On top of a robot's forearm, a flat steel plate carries the electrical socket and air couplings for the tool. Splashed water can stand on it, so the joint under the plate must be tight; grease may reach it from below. The plate is 98 × 46 mm with 5 mm corners and 3 mm thick. It covers an opening of 72 × 32 mm in a flat, machined seat, with the same centre. Four M4 screws at (±42.5, ±16.5) mm from that centre, tightened to 1.2 N m, hold it 0.8 mm above the seat. The backs of the fittings hang through the opening and must stay free. The arm is built 1,500 times a year.

Along the plate's length the screws are 85 mm apart, and a flat plate presses weakly halfway between them. A broad gasket would spread that pressure thin, so I use a strip 4 mm wide along the plate's edge. Sealing at the very edge also keeps standing water from creeping far under the plate.

The strip alone can't hold the screws, which stand 6.5 mm inside the edges. Each gets a 10 mm wide lobe with a 4.5 mm hole, leaving 2.75 mm of rubber round it. The open middle is 90 × 38 mm apart from the lobes, larger than the opening on every side, so the fittings stay clear.

I choose nitrile for the grease, 1 mm thick, so that the 0.8 mm gap squeezes it by a fifth. No stop sets that gap, only the rubber and the screws' torque, so the sheet must be soft: 40 Shore A. It is cut from sheet on a steel-rule die.

The model, in CadQuery:

```python
"""Outlet gasket."""

import cadquery as cq

GASKET = 1
CLEAR = {3: 3.4, 4: 4.5, 5: 5.5, 6: 6.6, 8: 9, 10: 11}
OUTLET_L = 98
OUTLET_W = 46
OUTLET_SCREWS = [(x, y) for x in (-42.5, 42.5) for y in (-16.5, 16.5)]


def to_rim(point, direction, r, reach=20):
    """A round-ended strip from a point out through the nearest edge of an outline."""
    (x, y), (dx, dy) = point, direction
    return (
        cq.Workplane("XY")
        .center(x + dx * reach / 2, y + dy * reach / 2)
        .slot2D(reach + 2 * r, 2 * r, 90 if dy else 0)
        .extrude(GASKET)
    )


STRIP = 4  # under a flat plate: narrow, so that the plate squeezes it between the screws too
screws = OUTLET_SCREWS
width = STRIP

window = cq.Workplane("XY").rect(OUTLET_L - 2 * width, OUTLET_W - 2 * width).extrude(GASKET)
for p, direction in zip(screws, [(-1, 0), (0, 1), (1, 0), (1, 0)]):
    window = window.cut(to_rim(p, direction, 5))

# Drawn as cut; the cover squeezes it by a fifth
result = (
    cq.Workplane("XY")
    .rect(OUTLET_L, OUTLET_W)
    .extrude(GASKET)
    .edges("|Z")
    .fillet(5)
    .faces(">Z")
    .workplane(origin=(0, 0, GASKET))
    .pushPoints(screws)
    .hole(CLEAR[4])
    .cut(window)
)
```
